The player switches the cube on with a fingertip under the rim of its top cap. Design the piece that passes that push to the switch; 10,000 a year.

Radii are from the cap's axis, heights from the underside of the fixed plate.
- The plate's top is at 1.2 mm and a circuit board closes the space at 6.8 mm.
- The switch hangs under the board. Its stem ends at radius 16.7 mm, 2.6 mm wide, centred 6 mm high. It takes 1.6 N, travels 0.3 mm inward and springs back.
- Between switch and finger stands a curved wall, from radius 18.35 to 19.6 mm. It has a gap 5.2 mm wide above a sill at 3.2 mm.
- The cap's rim turns above, at 5.7 mm from radius 21 mm outward, and can sink 0.5 mm.

The key can't fall out, and a hard push must not crush the switch. The board goes on last, from above.

The wall between finger and switch can also hold the key. It is a saddle of white ABS that drops over the sill before the board goes on, and the board then shuts it in. No fastener is needed.

The inner leg, 1.2 mm thick, lies against the stem and behind the wall, so the key can't be pulled out. The outer leg is the nose. It ends at radius 22.5 mm for the fingertip, with edges rounded to 0.6 mm. It slopes down to 4.7 mm, which keeps it under the cap's rim even when the cap sinks.

The nose stands 0.4 mm off the wall. After the switch's 0.3 mm of travel it has only 0.1 mm left before the wall stops it. The switch must give that much before the wall takes a hard push, which needs a test.

That holds for a level slide. The finger pushes at about 3 mm and the stem resists at 6 mm, so the key tips in its 0.1 mm gaps above and below. That is 0.2 mm over some 5 mm of length, or nearly 0.2 mm over the 4.7 mm from the nose's foot up to the stem. The foot then meets the wall when the stem has gone only some 0.2 mm. To set the key upright and finish the travel takes about 1.6 x 4.7 / 1.7 = 4.4 N at the finger. The test must also show that the switch clicks under an easy push.

The key is 5 mm wide in the 5.2 mm gap and has 0.1 mm above the sill and below the board. The mould parts along its middle, with 1 degree of draft to each side.

The part in FreeCAD (millimetres):

```python
"""Power key. Its side is sketched with x toward the cap's axis, where x is 0, so that a radius stands as -x; y is the height from the fixed plate's underside, and z runs across the key from its middle."""

import math
import FreeCAD as App
import Part
from FreeCAD import Vector

DRAFT = 1
SLIP = 0.1  # clearance over plate and sill and under the board, and the nose's spare travel
PLATE_T = 1.2
NECK_R = 19.6
NECK_H = 6.8
KEY_SILL = 3.2
KEY_TRAVEL = 0.3
KEY_STOP, KEY_LEG, KEY_TIP, KEY_NOSE_H, KEY_W = 17.9, 1.2, 22.5, 4.7, 5  # it straddles the curved wall's sill; its nose stands out under the cap's rim

floor, sill, top, nose = PLATE_T + SLIP, KEY_SILL + SLIP, NECK_H - SLIP, NECK_R + KEY_TRAVEL + SLIP  # in a level slide the nose meets the curved wall (NECK_R is its outside) 0.1 after the switch's full travel
side = [(KEY_STOP - KEY_LEG, floor), (KEY_STOP, floor), (KEY_STOP, sill), (nose, sill), (nose, floor), (KEY_TIP, floor), (KEY_TIP, KEY_NOSE_H), (KEY_TIP - KEY_LEG, KEY_NOSE_H), (NECK_R, top), (KEY_STOP - KEY_LEG, top)]
section = [Vector(-out, up, 0) for out, up in side]

rise = Vector(0, 0, KEY_W / 2)
inset = KEY_W / 2 * math.tan(math.radians(DRAFT))


def inward(a, b):
    """Unit normal of the section's edge from a to b, into the key."""
    d = b - a
    return Vector(d.y, -d.x, 0).normalize()


half = []  # faces on the +z side
corners = []  # the drafted lines, middle to end face, where each corner starts and ends
arcs = []
for i, p in enumerate(section):
    n1 = inward(section[i - 1], p)
    n2 = inward(p, section[(i + 1) % len(section)])
    miter = (n1 + n2) * (1 / (1 + n1.dot(n2)))
    radius = 0.6 if p.x == -KEY_TIP else 0
    if radius or n1.cross(n2).z > 0:
        # rounded nose corners, and inside corners, which the draft opens into cones
        centre = p + miter * radius
        r = inset - radius
        start = (centre - n1 * radius, centre + n1 * r + rise)
        end = (centre - n2 * radius, centre + n2 * r + rise)
        middle = centre + (n1 + n2).normalize() * r + rise
        half.append(Part.makeLine(*start).revolve(centre, n1.cross(n2), math.degrees(n1.getAngle(n2))))
        arcs.append(Part.Arc(start[1], middle, end[1]).toShape())
    else:
        start = end = (p, p + miter * inset + rise)
        arcs.append(None)
    corners.append((start, end))

rim = []
for i, arc in enumerate(arcs):
    a = corners[i][1]
    b = corners[(i + 1) % len(corners)][0]
    half.append(Part.Face(Part.makePolygon([a[0], b[0], b[1], a[1], a[0]])))
    if arc:
        rim.append(arc)
    rim.append(Part.makeLine(a[1], b[1]))
half.append(Part.Face(Part.Wire(rim)))

key = Part.makeCompound(half + [f.mirror(Vector(0, 0, 0), Vector(0, 0, 1)) for f in half])
key.sewShape()

result = Part.makeSolid(key.Shells[0])
Part.show(result)
```
